- Fills the gap between a vibrator's steel base and the aluminium rail beside it, so that the bolts clamp instead of bending the rail.
- The rails' inner faces are nominally 146 mm apart and the base is 143 mm wide, with an equal gap on each side. The rails come from an extrusion and vary a little.
- The base is 20 mm high and 175 mm long.
- Three M10 bolts pass through, at the middle and 42 mm to each side, at mid-height.
- The joint carries 2,000 N of vibration at 67 Hz by friction.
- Wet concrete reaches it.
- 300 a year, two per machine.

Half of the 3 mm difference gives a thickness of 1.5 mm. A batch of rails that measures differently gets another gauge of sheet cut to the same outline.

The joint holds by friction, so the shim must not creep or wear thin. Rubber would do both, and the bolts would lose their tension. Stainless 304 stays bare and keeps its thickness when wet.

It is 20 mm high, like the base, so nothing stands out to collect concrete. At 124 mm long it reaches 20 mm past the outer bolts, which puts metal under the whole clamped zone. Holes of 11 mm let M10 bolts through even when the rail's holes are slightly off. The laser cuts it in one pass, with no further work than removing the burr.

The part in build123d (millimetres):

```python
"""Base shim."""

from build123d import *

RAIL_SHIM = 1.5  # beside each rail, thicker or thinner to suit the profile
BASE_T = 20
BASE_BOLTS = (-42, 0, 42)


def holes(points, diameter):
    """Discs at points, to take out of a sketch."""
    discs = [Face(Wire.make_circle(diameter / 2, Plane((x, y, 0)))) for x, y in points]
    return Sketch(discs)


height = BASE_T
bolts = BASE_BOLTS
hole = 11

with BuildPart() as shim:
    with BuildSketch():
        Rectangle(2 * max(bolts) + 40, height)
        add(holes([(y, 0) for y in bolts], hole), mode=Mode.SUBTRACT)
    extrude(amount=RAIL_SHIM)

result = shim.part
```
